A control cabinet, 1,312 mm wide and 404 mm high outside, needs a front that frames two doors and stiffens the open box. Taking its middle as datum, each door is 629 x 355 mm, centred 315.5 mm to one side, and closes 2 mm in front of it. Weld-on hinges, 10 mm thick, sit at ±635 mm across and ±112 mm up. The right door's lock turns a cam behind the front, from 55 mm right of the middle to 8 mm right of it. Two mounting panels, 570 x 285 mm, go in through the front after painting, centred at ±320 mm and 16 mm up. Indoors, in a dusty glass shop; 120 a year.

The panels go in with their devices mounted, so they set the openings: 596 x 331 mm each, centred at ±320 mm. That leaves 13 mm at each side of a panel and 7 mm above it. The doors still cover the edges by at least 12 mm all round, which keeps most falling dust out.

Between the openings stands a strip 44 mm wide. It stiffens the long front and gives the lock's cam about 13 mm to grip behind. At the outer ends 38 mm remains, enough to weld the hinges on.

I cut it flat from 1.52 mm DC01 by laser. It needs no folds, because it is welded to the box around its edge. The openings' corners have an 8 mm radius, so that no crack starts there. That doesn't blunt the cut edges: they must be deburred on both faces before painting, to spare the cables and hands that pass through.

The part in build123d (millimetres):

```python
"""Cabinet front."""

from build123d import *

SHEET = 1.52
THIN = 3.04
NUT_FLANGE = 1.5
RAIL, RAIL_X = 88.9, (375, 1785)
SPAN = RAIL_X[1] - RAIL_X[0] + RAIL
CABINET_W = SPAN - 2 * (RAIL + NUT_FLANGE + THIN)
CABINET_H = 404
OPENING = (596, 331)
PANEL_X = 320
CUT = Mode.SUBTRACT

with BuildPart() as front:
    with BuildSketch(Plane.XZ):
        RectangleRounded(CABINET_W, CABINET_H, 2)
        with GridLocations(2 * PANEL_X, 0, 2, 1):
            RectangleRounded(*OPENING, 8, mode=CUT)
    extrude(amount=-SHEET)

result = front.part
```
